Design the input worm of a 20:1 reducer. It turns at 1,750 rpm in oil, both ways, and drives a 40-tooth bronze wheel of module 1.7 whose axis is 44.6 mm away. The wheel's teeth are right-hand and suit a worm of DIN 3975 form A with a pressure angle of 20°. The wheel's throat is 71.4 mm in diameter and leaves a radius of 8.9 mm round the worm's axis. The shaft must pass through there at assembly, tail first.

Positions from the middle of the mesh, input side positive:
- bearing, 15 mm bore, 31 to 40 mm
- seal for a 15 mm shaft, 41.5 to 48.5 mm
- coupling on 11 h6, 54 to 84 mm, with a 4 x 4 x 20 key at its middle
- bearing pair, 12 mm bore, -26 to -46 mm, then a 0.5 mm shim and a DIN 471 ring 12 x 1
- end cap at -52.5 mm

Loads are 2.6 Nm, 1,150 N of thrust and 220 N sideways at the key. We have no thread grinder. Yearly need: 20,000.

The thread slides on bronze all its life, so it must be hard and smooth, yet it cannot be ground after hardening. Nitriding needs no quench and distorts little. I therefore turn and thread 31CrMoV9 bar to size, nitride it, grind the journals and polish the flanks.

A ratio of 20 with 40 teeth needs two starts. The pitch diameter is 2 x 44.6 - 68 = 21.2 mm and the tip 24.6 mm. The thread is 24 mm long, as the wheel's throat circle spans 21.8 mm at the pitch line.

The shank is 17 mm. That is under the 17.2 mm thread root, so the cutter runs out freely, and it clears the wheel's throat by 0.4 mm. It also forms the shoulder for the bearings at both ends.

Beyond the input bearing, the 15 mm journal drops by 0.04 mm to the seal's track, so the bearing slides over the track without scoring it. Centre holes in both ends carry the shaft for grinding.

CAD program (build123d, mm):

```python
"""Worm shaft."""

from math import pi, radians, tan
from build123d import *

CENTRES = 44.6
DRAFT = 2
LEAD_IN = 1
EDGE = 0.5
RELIEF_DEPTH, RELIEF_W = 0.3, 2  # grinding relief after DIN 509 E
STARTS, TEETH, MODULE, PRESSURE_ANGLE = 2, 40, 1.7, 20
TIP_CLEARANCE = 0.3
WORM_L, ROOT_W = 24, 1.3
PITCH, WHEEL_PD = pi * MODULE, TEETH * MODULE
LEAD, WORM_PD = STARTS * PITCH, 2 * CENTRES - WHEEL_PD
WORM_D, THROAT_R = WORM_PD + 2 * MODULE, WORM_PD / 2 - MODULE
WORM_ROOT_D = 2 * (THROAT_R - TIP_CLEARANCE)
WORM_JOURNAL_D = 15
INPUT_BEARING_W = 9
TAIL_D, WORM_BEARING_W = 12, 10  # two ISO 15 bearings 7201 B face to face, which take the thrust both ways
TIGHT, TRACK_UNDER = 0.01, 0.03  # bearing journals k6; seal tracks h9, so that the bearings slip over them
CLIP_T, CLIP_GROOVE_D, CLIP_GROOVE_W = 1, 11.5, 1.1  # DIN 471 ring 12
SHIM_T = 0.5
KEY_W, KEY_L, KEY_DEPTH = 4, 20, 2.5  # DIN 6885 A
KEY_TIGHT = 0.02  # keyseats P9
WORM_SHOULDER, TAIL_SHOULDER = 31, 26
SHIM_X = TAIL_SHOULDER + 2 * WORM_BEARING_W
BLIND_RING_X = SHIM_X + SHIM_T
INPUT_D, INPUT_PLAY, INPUT_L, INPUT_SHOULDER = 11, 0.005, 30, 54  # h6 shaft end
SHANK_D, WORM_TAIL = 17, -50  # the shank is both bearing shoulders, and passes the wheel's throat
WORM_TRACK, CLIP_GROOVE_Z = WORM_SHOULDER + INPUT_BEARING_W + EDGE, -BLIND_RING_X - CLIP_T
CENTRE_D, CENTRE_MOUTH, CENTRE_DEPTH = 2.5, 5.3, 5.5  # DIN 332 A
WORM_NOSE = INPUT_SHOULDER + INPUT_L
KEY_Z = INPUT_SHOULDER + INPUT_L / 2
UPRIGHT = (Align.CENTER, Align.CENTER, Align.MIN)


def lean(depth, angle=DRAFT):
    return depth * tan(radians(angle))


def outline(*corners):
    """A polygon; a third number rounds that corner."""
    with BuildSketch() as sketch:
        with BuildLine():
            FilletPolyline([c[:2] for c in corners], radius=[sum(c[2:]) for c in corners], close=True)
        make_face()
    return sketch.sketch


def turned(*corners):
    """A half section of (radius, z) corners, revolved about z."""
    with BuildPart() as part:
        with BuildSketch(Plane.XZ):
            add(outline(*corners))
        revolve(axis=Axis.Z)
    return part.part


def mirrored(corners):
    return [(r, -z, *blend) for r, z, *blend in reversed(corners)]


def relief(r, z):
    """Grinding relief between a shoulder at z and the journal above it."""
    return [(r - RELIEF_DEPTH, z, 0.4), (r - RELIEF_DEPTH, z + RELIEF_W / 2), (r, z + RELIEF_W)]


def journal(d, shoulder, track):
    """A bearing's journal above its shoulder, and the step down to the seal's track."""
    return [*relief((d + TIGHT) / 2, shoulder), ((d + TIGHT) / 2, track), ((d - TRACK_UNDER) / 2, track)]


def make_washer(bore, outside, width):
    with BuildPart() as part:
        Cylinder(outside / 2, width, align=UPRIGHT)
        Hole(bore / 2)
    return part.part


tail_r, track_r, input_r = (TAIL_D + TIGHT) / 2, (WORM_JOURNAL_D - TRACK_UNDER) / 2, (INPUT_D - INPUT_PLAY) / 2
shank_r, tip_r = SHANK_D / 2, WORM_D / 2
crest = [(tip_r, WORM_L / 2), (shank_r, WORM_L / 2 + tip_r - shank_r)]
with BuildPart() as part:
    add(turned((0, WORM_TAIL), (tail_r - EDGE, WORM_TAIL), (tail_r, WORM_TAIL + EDGE), *mirrored(relief(tail_r, TAIL_SHOULDER)), (shank_r, -TAIL_SHOULDER),
               *mirrored(crest), *crest, (shank_r, WORM_SHOULDER), *journal(WORM_JOURNAL_D, WORM_SHOULDER, WORM_TRACK),
               (track_r, INPUT_SHOULDER - EDGE), (track_r - EDGE, INPUT_SHOULDER), *relief(input_r, INPUT_SHOULDER),
               (input_r, WORM_NOSE - LEAD_IN), (input_r - LEAD_IN, WORM_NOSE), (0, WORM_NOSE)))
    with Locations((0, 0, CLIP_GROOVE_Z)):
        add(make_washer(CLIP_GROOVE_D, SHANK_D, CLIP_GROOVE_W), mode=Mode.SUBTRACT)
    with BuildPart(mode=Mode.PRIVATE) as groove:
        with BuildLine():
            path = Helix(LEAD, LEAD, WORM_PD / 2)
        with BuildSketch(Plane.XZ):
            root_r, out_r = WORM_ROOT_D / 2, tip_r + 0.5
            mouth = ROOT_W / 2 + lean(out_r - root_r, PRESSURE_ANGLE)
            Polygon((root_r, -ROOT_W / 2), (out_r, -mouth), (out_r, mouth), (root_r, ROOT_W / 2))
        sweep(path=path, is_frenet=True)
    for turn in range(-5, 4):
        with Locations((0, 0, turn * PITCH)):
            add(groove.part, mode=Mode.SUBTRACT)
    with BuildSketch(Plane.ZX.offset(input_r - KEY_DEPTH)):
        with Locations((KEY_Z, 0)):
            SlotCenterToCenter(KEY_L - KEY_W, KEY_W - KEY_TIGHT)
    extrude(amount=KEY_W, mode=Mode.SUBTRACT)
    with Locations((0, 0, WORM_NOSE), Location((0, 0, WORM_TAIL), (180, 0, 0))):
        CounterSinkHole(CENTRE_D / 2, CENTRE_MOUTH / 2, CENTRE_DEPTH, 60)

result = part.part
```
